Eight pipette tips, each holding with up to 7 N until it has moved 0.7 mm, must be pushed off their nozzles by one part with a 10 mm downward stroke and never more than 14 N of tip force at a time. Taking the head's underside as zero, the tip rims are 5.9 mm across and lie 20 mm below, at 9 mm pitch; the nozzle shanks taper from 5 mm at the head to 4.6 mm at 18.3 mm below, then drop to 3.3 mm. Two springy legs, 2 by 4 mm and centred 37.2 mm either side of the middle, push with shoulders 8.3 mm below, where their outer 0.6 mm stops; the inner 1.4 mm goes on and ends 3.5 mm lower in barbs that stand 0.5 mm outward from it; the part continues the head's outline, 89 mm wide, 8 mm before the nozzle row and up to 13.5 mm behind, with a back bowed to a 165 mm radius, is wiped with ethanol or dilute bleach, and is made 10,000 times a year.

All eight tips together would resist with 56 N, so they have to go in pairs. The underside is stepped: lowest at the middle pair, 14.3 mm below the head, and 0.7 mm higher for each pair outward. Each pair is free as the next is touched. The outer pair is met after 7.8 mm and free at 8.5 mm, which leaves 1.5 mm of stroke for bending and play.

The holes are 5.1 mm. They clear the shank and still leave 0.4 mm of each tip's rim to push on.

The part is a tray moulded in PC-ABS, with a 1.5 mm floor that follows the steps and thins to 0.8 mm at each of them. Its two walls, 14 mm high in the middle, give about 690 mm⁴, so 14 N on the middle pair bends it by less than 0.1 mm.

At each end a deck takes the leg's shoulder. The leg springs inward through a slot, and its barb catches 0.45 mm under the 1.5 mm thick edge. The barb's pocket opens downward, so the mould forms it without a slide. Left solid round the slots, the decks would be 3.9 mm thick against walls of 1.5 mm, and would leave sink marks. So the pocket is widened to hollow each deck from below, up to a roof of 1.5 mm. The bar narrows downward, but the mould's core must draw out straight, so the outer walls round it grow from about 1.1 mm at the rim to 2 mm at the roof. A leg's share of the push, 7 N, stresses the roof to about 8 MPa, which is little for PC-ABS.

CAD program (build123d, mm):

```python
"""Ejector bar."""

import math
from build123d import *

def span(middle, width):
    return middle - width / 2, middle + width / 2


SIDES = (-1, 1)
PITCH, CHANNELS = 9, 8
ROW = [PITCH * (k - (CHANNELS - 1) / 2) for k in range(CHANNELS)]
HEAD_HALF = 44.5
HEAD_WALL = 1.5
FRONT_DEPTH = 8
FRONT_R = 5.5
REAR_DEPTH = 13.5
CROWN_R = 165
FLOOR_R = HEAD_WALL / 2
BAR_H, BAR_FOOT, BAR_STEP, BAR_HOLE_D, BAR_DECK = 14.3, (40.2, 4.6, 9.4), 0.7, 5.1, -8.3
LEG_X = (36.2, 38.2)
LEG_T = 4


def block(x, y, z):
    return Solid.make_box(x[1] - x[0], y[1] - y[0], z[1] - z[0], Plane((x[0], y[0], z[0])))


def post(x, y, d, tip, root, draft=0.6):
    """A round boss or hole along z, d across at its tip and wider toward its root."""
    plane, length = Plane((x, y, tip), z_dir=(0, 0, root - tip)), abs(root - tip)
    if not draft:
        return Solid.make_cylinder(d / 2, length, plane)
    return Solid.make_cone(d / 2, d / 2 + length * math.tan(math.radians(draft)), length, plane)


def rib(x, y, tip, root, draft=0.6):
    """A rib or pocket along z, x by y at its tip and wider toward its root."""
    grow = abs(root - tip) * math.tan(math.radians(draft))
    return Solid.make_loft([Wire.make_polygon([(x[0] - g, y[0] - g, z), (x[1] + g, y[0] - g, z), (x[1] + g, y[1] + g, z), (x[0] - g, y[1] + g, z)])
                            for z, g in ((tip, 0), (root, grow))], ruled=True)


def bar_body(inset=0):
    with BuildPart() as body:
        for z, (half, front, back), radius in ((-0.1, (HEAD_HALF, FRONT_DEPTH, REAR_DEPTH), FRONT_R), (-BAR_H, BAR_FOOT, 3.8)):
            with BuildSketch(Plane.XY.offset(z)) as plan:
                with Locations((0, 20 - front + inset)):
                    Rectangle(2 * (half - inset), 40)
                with Locations((0, back - CROWN_R)):
                    Circle(CROWN_R - inset, mode=Mode.INTERSECT)
                fillet(plan.vertices(), radius - inset)
        loft()
    return body.part


def below_steps(lift=0):
    """All that lies under the bar's steps, which strip the tips pair by pair."""
    return [block(span(s * (k * PITCH + 25), 50), (-20, 20), (-BAR_H - 1, k * BAR_STEP - BAR_H + lift)) for k in range(CHANNELS // 2) for s in SIDES]


leg = sum(LEG_X) / 2
with BuildPart() as room:
    add(bar_body(HEAD_WALL))
    add([*below_steps(HEAD_WALL), *(rib(span(s * (leg + 2.6), 11), (-20, 20), BAR_DECK, -BAR_H) for s in SIDES)], mode=Mode.SUBTRACT)
    floors = room.faces().filter_by(Plane.XY).sort_by(Axis.Z)[:-1]
    fillet(floors.edges().filter_by(lambda e: abs(e.center().X) > leg or e.bounding_box().size.X > 0.1), FLOOR_R)
with BuildPart() as core:  # hollows the decks from below and takes the barbs; straight, so that it draws out of a bar that narrows downward
    add(Solid.extrude(bar_body(0.6).faces().sort_by(Axis.Z)[0], (0, 0, BAR_H + BAR_DECK - HEAD_WALL)))
    add(block(span(0, 2 * (leg - 1.65)), (-20, 20), (-BAR_H - 1, BAR_DECK)), mode=Mode.SUBTRACT)
with BuildPart() as bar:
    add(bar_body())
    add([room.part, *below_steps(), *(post(x, 0, BAR_HOLE_D, -BAR_H, -BAR_H + 4, 0) for x in ROW)], mode=Mode.SUBTRACT)
    add(core.part, mode=Mode.SUBTRACT)
    for s in SIDES:
        add(block(span(s * (leg - 0.6), 2.1), span(0, LEG_T + 0.2), (-BAR_H, BAR_DECK)), mode=Mode.SUBTRACT)

result = bar.part
```
